A rover's motion controller sits in a sheet tray, and the navigation computer's case is stacked on top. This part covers the first and carries the second. Positions run from the tray's front and centreline, heights from the deck.

- Tray: 280 mm long, 328 mm wide over its side lips, end walls 70.5 mm high. M3 nuts in both lips at 25 and 217.5 mm, at a height of 21 mm.
- The upper case weighs about 3 kg. It has a flat floor and four M4 bolts, at 102 and 202 mm, 140 mm either side of centre, with nuts underneath.
- Cables come down through its floor at 52 mm, 95 mm left of centre, in a grommet that projects 2 mm below and is 31.6 mm across.
- The cover must lift off with the upper case still bolted to it.
- Two a year.

Because the tray has its own end walls, the cover needs only a top and two sides. That is a U with two folds, from 1 mm 5052 sheet, laser cut first.

It is 330 mm wide outside, so its sides lie against the tray's lips. The top is 72 mm up, which leaves 0.5 mm over the end walls. The sides stop 3 mm above the deck and can't rock on it.

Thin sheet would sag under 3 kg in the middle of a 330 mm span. The bolts stand 140 mm out, though, only 25 mm from the sides, so the weight goes almost straight down into them. Their four holes are 4.5 mm.

The cable hole is 34 mm, which clears the grommet and lets the upper case lie flat. Four side screws in 3.4 mm holes release the cover and the case together.

CAD program (CadQuery, mm):

```python
"""Controller cover.

x = 0 is the centreline, with left at +x, and z = 0 is the deck. y runs to the rear, and the tray's front is at y = 68.
"""

import cadquery as cq

CLEAR = {3: 3.4, 4: 4.5, 5: 5.5, 6: 6.6}
RAIL_TAP_X = 140
RAIL_Y = (170, 362, 525)
CASE_T = 1
CASE_SCREW_Z = 21
CASE_SCREW_IN = 25
CONTROL_CASE = (330, 68, 348, 72, 3)  # width, front, rear, height, skirt
FLOOR_PORT, FLOOR_PORT_D = (95, 120), 30  # from the computer down to the controller
UNIT_Y = (RAIL_Y[0], 270)  # screws of the motion controller and the navigation computer

width, front, rear, height, skirt = CONTROL_CASE


def block(width, height, bend):
    """A block standing on the skirt line, with its long top edges rounded."""
    return (
        cq.Workplane("XY", origin=(0, (front + rear) / 2, skirt))
        .box(width, rear - front, height, centered=(True, True, False))
        .edges("|Y and >Z")
        .fillet(bend)
    )


# Bent sheet, open below and at both ends
cover = block(width, height - skirt, 2 * CASE_T).cut(
    block(width - 2 * CASE_T, height - skirt - CASE_T, CASE_T)
)

# Cover screws, through both sides
screw_ys = (front + CASE_SCREW_IN, rear - 2.5 * CASE_SCREW_IN)
cover = (
    cover.copyWorkplane(cq.Workplane("YZ", origin=(width / 2, 0, 0)))
    .pushPoints([(y, CASE_SCREW_Z) for y in screw_ys])
    .hole(CLEAR[3])
)

# Unit screws and the cable port, through the top
top = cq.Workplane("XY", origin=(0, 0, height))
result = (
    cover.copyWorkplane(top)
    .pushPoints([(x, y) for x in (-RAIL_TAP_X, RAIL_TAP_X) for y in UNIT_Y])
    .hole(CLEAR[4])
    .copyWorkplane(top)
    .pushPoints([FLOOR_PORT])
    .hole(FLOOR_PORT_D + 4)
)
```
